Fluorescence readers look up through this part, which closes all 96 wells of a disposable plate. Each plate needs one, so 1,000,000 a year.

Requirements, with positions from the plate's centre:
- It meets the flat underside of a black polystyrene frame, whose block of wells measures 110.8 × 75.2 mm just above it. The frame's bores are 6.1 mm across, 12 × 8 at 9 mm pitch, centred.
- The frame is injection moulded in steel at 60 °C and shrinks about 0.5 % as it cools.
- Every bore must be sealed, with no glue near the sample.
- At most 0.5 mm thick; all windows within a 0.4 mm band of height.
- A pipette tip 0.8 mm across presses on a window with 1 N, occasionally 2 N.
- Water-based buffers and ethanol, −20 to 60 °C.

Clear polystyrene is the natural match: it fuses to the frame's melt and expands with it. The part can therefore lie in the frame's mould and needs no glue.

I use extruded optical film, slit to width and cut to length. A plain 109 × 73.4 mm rectangle cannot be loaded the wrong way round, and it leaves at least 1.95 mm of sealing land outside the outermost bores.

Thickness is a trade. The film resists the frame's shrinkage and bows the plate, and a 0.5 mm sheet would pull 1.7 times as hard as 0.3 mm. So I drew it at 0.3 mm, laid in warm at 60 °C so that it shrinks too.

A pipette tip rules out thinner film. At 0.19 mm it causes about 36 MPa at 1 N, close to the 40 MPa or so at which polystyrene yields at room temperature, and about 72 MPa at 2 N, where a window would probably dent. Stress falls with the square of the thickness, so at 0.3 mm 2 N causes 72 × (0.19 / 0.3)², about 29 MPa. The film then pulls 1.6 times as hard as 0.19 mm, so the bow of the first plates must be measured against the 0.4 mm band. Polystyrene is weaker when warm, and ethanol can craze it under stress, so some of those plates must also be filled with ethanol at 60 °C, pressed with a tip at 2 N, and show no dents, crazes or leaks.

The model, in CadQuery:

```python
"""Clear bottom. Floor and window of all 96 wells. The frame fuses to its top face, which seals each bore."""

import cadquery as cq

FIELD_L = 109
FIELD_W = 73.4
BOTTOM_L, BOTTOM_W = FIELD_L, FIELD_W  # the film is fused over 1.95 or more round each bore
BOTTOM_T = 0.3  # optical film, +-5% as sold: bears a tip at 2 N; no thicker, as it bows the frame that shrinks on it

result = cq.Workplane("XY").rect(BOTTOM_L, BOTTOM_W).extrude(BOTTOM_T)
```
